A palletizing robot stands on a welded steel pedestal, bolted to a concrete floor. This part is the pedestal's foot.

- Four walls, 12.7 mm thick, are welded on top. At the foot their outer faces form a square of 916 mm, centred on the part.
- The floor takes M20 anchors. The floor space is 1,250 mm square.
- Four M20 × 70 screws with lock nuts must level the pedestal before it is anchored.
- Pedestal and robot weigh 1,360 kg. With the arm upright and accelerating at its peak, the overturning moment at the floor is about 20 kN m, in any direction.
- The hall is dry; the pedestal is painted.
- 300 a year.

The moment has to reach the floor through anchors outside the walls. I choose a plate 1,118 mm square, which leaves 101 mm beyond the walls all round, room for a nut and a spanner. Eight 22 mm holes lie in pairs near the corners, at 400 by 515 and 510 by 410 mm from the middle. Ignoring the weight, the hardest-pulled anchor then sees about 5 kN. Its hole is 57 mm outside the wall, so the plate bends under some 290 N m. At 25.4 mm thick, a strip 100 mm wide sees about 27 MPa.

The levelling screws go into M20 threads through the plate, one in each corner between two anchors, so the foot is held down close to where it is propped. They only level it and can't carry it: an M20 anchor tightened to 150 N m pulls with about 37 kN, and two of them would press the 20 mm end of the screw between them into the floor at some 240 MPa, where concrete takes about 30. The 5 kN above also counts on the plate bearing out to its edge. So the foot is levelled some 20 mm clear of the floor, with a steel pad under each screw, the gap is filled with non-shrink grout, and the anchors are tightened only when that is hard and the screws, greased beforehand, have been backed off a turn, so that the grout takes the pull.

S235 welds well and needs no more strength. The outline is plasma-cut, with 6 mm corner radii. Holes and threads are made before welding, as the welded pedestal is too large for our mill. The 22 mm holes leave an M20 anchor enough play for the weld's shrinkage.

The part in CadQuery (millimetres):

```python
"""Foot plate."""

import cadquery as cq


def corners(u, v):
    return [(a * u, b * v) for a in (-1, 1) for b in (-1, 1)]


FOOT_W, FOOT_T = 1118, 25.4
JACKS = corners(505, 515)
ANCHORS = corners(400, 515) + corners(510, 410)

plate = (
    cq.Workplane("XY")
    .box(FOOT_W, FOOT_W, FOOT_T, centered=(True, True, False))
    .edges("|Z")
    .fillet(6)
    .faces(">Z")
    .workplane(origin=(0, 0, FOOT_T))
    .pushPoints(ANCHORS)
    .hole(22)
    # Threads are plain, at the major diameter
    .faces(">Z")
    .workplane(origin=(0, 0, FOOT_T))
    .pushPoints(JACKS)
    .hole(20)
)

result = plate
```
